This hanger carries the inner end of a floodlamp under a drone's arm; a second support holds the other end. The arm is a rounded square tube, 40 mm across with 12 mm corners, and its axis is the datum. The lamp weighs about 0.2 kg and is 44 mm wide. Its flat back lies 30 mm below the axis, its light face 42 mm below, and it has an M3 thread in each side, 33.4 mm below. The hanger is slid on from the arm's end, must stay where it is set, and must survive a hand that grabs the lamp to lift the aircraft. It lives outdoors, from -20 to 50 °C. Yearly need: 400.

The hanger has to grip a tube that it first slides along, so I make it a slit band, 13 mm wide. Its bore is 0.1 mm over the arm, with a 1 mm lead-in at both ends. A 2.9 mm tapping screw across the 2 mm slit, 26.5 mm below the axis, pinches it tight.

Powder-printed PA12 suits the slit bore and cross holes without a tool, and is tough enough for outdoor handling.

The lamp's own weight is trivial; the hand sets the walls. The band is about 6 mm thick, with shallow pockets 1.5 mm deep. Below the arm a web of 10 mm gives the lamp's back a flat seat. Two legs, 3.7 mm thick, reach down beside the lamp to 38 mm below the axis, short of its light face. An M3 screw through each leg holds the lamp, so it can be lowered without moving the band. The legs stand 44.6 mm apart, because closing the bore on the arm takes up to 0.3 mm from that gap (π × 0.1 mm). At 44 mm, the lamp's own width, they would jam the lamp, or it would wedge the slit open; now it keeps 0.3 mm of play.

The part in CadQuery (millimetres):

```python
"""Inner lamp hanger."""

import cadquery as cq

CLEAR = {3: 3.4, 4: 4.5, 5: 5.5, 6: 6.6}
BAND_FIT = 0.1
CLAMP_LEAD_IN = 1
ARM_SIZE = 40
ARM_R = 12
HANGER_W = 13
HANGER_WALL = 6
HANGER_PINCH_Z, HANGER_SLIT_Y, SLIT, TAPPING_HOLE, PILOT_D = -26.5, 6, 2, 3.2, 2.3
FLOOD = (200, 44, 12)
FLOOD_TOP = -30
FLOOD_SCREW_Z = -3.4
FLOOD_PLAY = 0.6  # between the legs; closing the bore on the arm takes up half of it

size = ARM_SIZE

half, foot, screw_z = size / 2 + HANGER_WALL, FLOOD_TOP - 8, FLOOD_TOP + FLOOD_SCREW_Z

band = (
    cq.Workplane("XY")
    .box(HANGER_W, 2 * half, half - foot)
    .translate((0, 0, (half + foot) / 2))
    .edges("|X and >Z")
    .fillet(half - 7)
)
flood = cq.Workplane("XY").box(HANGER_W, FLOOD[1] + FLOOD_PLAY, 30).translate((0, 0, FLOOD_TOP - 15))
slit = cq.Workplane("XY").box(HANGER_W, SLIT, 30).translate((0, HANGER_SLIT_Y, FLOOD_TOP))

# A band's bore along x for an arm of that size, with a lead-in at each end.
bore = (
    cq.Workplane("XY")
    .box(HANGER_W, size + BAND_FIT, size + BAND_FIT)
    .edges("|X")
    .fillet(ARM_R + BAND_FIT / 2)
)
reach = size / 2 + 1
hanger = (
    band.cut(bore)
    .faces("<X or >X")
    .edges(cq.selectors.BoxSelector((-HANGER_W, -reach, -reach), (HANGER_W, reach, reach), boundingbox=True))
    .chamfer(CLAMP_LEAD_IN)
    .cut(flood)
    .cut(slit)
)

side_pockets = (
    cq.Workplane("XY")
    .pushPoints([(0, -half), (0, half)])
    .box(HANGER_W - 7, 3, 9)
)
for z in (-17, -6, 5):
    hanger = hanger.cut(side_pockets.translate((0, 0, z)))
hanger = hanger.cut(cq.Workplane("XY").box(HANGER_W - 7, 2 * half, 3).translate((0, 0, half)))

screws = cq.Workplane("XZ", origin=(0, 0, screw_z)).circle(CLEAR[3] / 2).extrude(half + 1, both=True)
pinch = cq.Workplane("XZ", origin=(0, HANGER_SLIT_Y, HANGER_PINCH_Z))
tapping = pinch.circle(TAPPING_HOLE / 2).extrude(HANGER_SLIT_Y - half)
pilot = pinch.circle(PILOT_D / 2).extrude(HANGER_SLIT_Y + 12)

result = hanger.cut(screws).cut(tapping).cut(pilot)
```
